Leads and air tubes, a bundle 15 mm thick, pass through the middle of a robot's forearm joint, where a hollow shaft spins round them at up to 3,750 rpm; this tube keeps them off it. It goes in from the front through a 19 mm hole in an 8 mm steel wall that turns with the forearm, and must stay there without tools or adhesive. Counted backward from the wall's front face, the fast shaft and its pulley run from 34.5 to 63.5 mm with a 21 mm bore, and the reducer's output, which turns with the wall, lies from 8 to 34 mm with the same bore; in front of the wall, screw heads leave 45 mm of diameter free. One is needed for each robot, 200 a year.

The tube must slide against moving leads, spring into a hole and need no grease, which suits acetal, turned from rod in one chucking.

The bundle sets the bore at 16.5 mm, and the shaft sets the outside at 18.8 mm, which leaves 1.1 mm all round. The wall between is 1.15 mm. The tube is 64 mm long from the steel wall's face, so it ends just past the pulley and covers the leads along all that spins. The moving leads bend at both mouths of the bore, where a square edge would chafe them, so both edges are rounded to 0.5 mm; the thin rear end keeps 0.45 mm of flat face. The edge next to the chuck is rounded from inside, through the bore, before the tube is parted off, so one chucking still does.

It holds itself: a 24 mm collar stops it in front, and behind the 8 mm wall a barb stands 0.3 mm proud of the hole. The barb slopes toward the leading end, so the tube can be pushed in from the front. Within the wall it is 19.06 mm across, a light press that stops rattle.

The model, in build123d:

```python
"""Forearm liner."""

from build123d import *

FLANGE_4_GRIP = 8
LINER_4 = (19, 16.5, 64, FLANGE_4_GRIP, 24)
LINER_COLLAR = 2
BARB = 0.3
LINER_MOUTH_R = 0.5  # both ends of the bore, where the moving leads bend
ADD = Mode.ADD


def outline(points, inset=0):
    """A sketch from corners (u, v) or (u, v, radius); a sketch stays as it is."""
    with BuildSketch(mode=Mode.PRIVATE) as s:
        if isinstance(points, list):
            turn = sum(a[0] * b[1] - a[1] * b[0] for a, b in zip(points, points[1:] + points[:1]))
            Polygon(*[p[:2] for p in points[:: 1 if turn > 0 else -1]], align=None)
            for p in points:
                if len(p) > 2 and p[2]:
                    fillet(s.vertices().sort_by_distance((*p[:2], 0))[0], p[2])
        else:
            add(points)
        if inset:
            offset(amount=-inset)
    return s.sketch


def turned(profile, plane=Plane.XY, mode=ADD):
    """Revolves (radius, height) corners about the plane's normal."""
    revolve(Plane(plane.origin, plane.x_dir, -plane.y_dir) * outline(profile), Axis(plane.origin, plane.z_dir), mode=mode)


def liner_outside(size):
    r, length, barb = size[0] / 2, size[2], size[3] + 0.2
    return [(r - 0.3, length), (r - 0.1, length - 0.5), (r - 0.1, barb + 2.5), (r + BARB, barb + 0.5), (r + BARB, barb), (r + 0.03, barb), (r + 0.03, 0), (size[4] / 2, 0), (size[4] / 2, -LINER_COLLAR)]


size = LINER_4

with BuildPart() as p:
    turned(liner_outside(size) + [(size[1] / 2, -LINER_COLLAR, LINER_MOUTH_R), (size[1] / 2, size[2], LINER_MOUTH_R)])

result = p.part
```
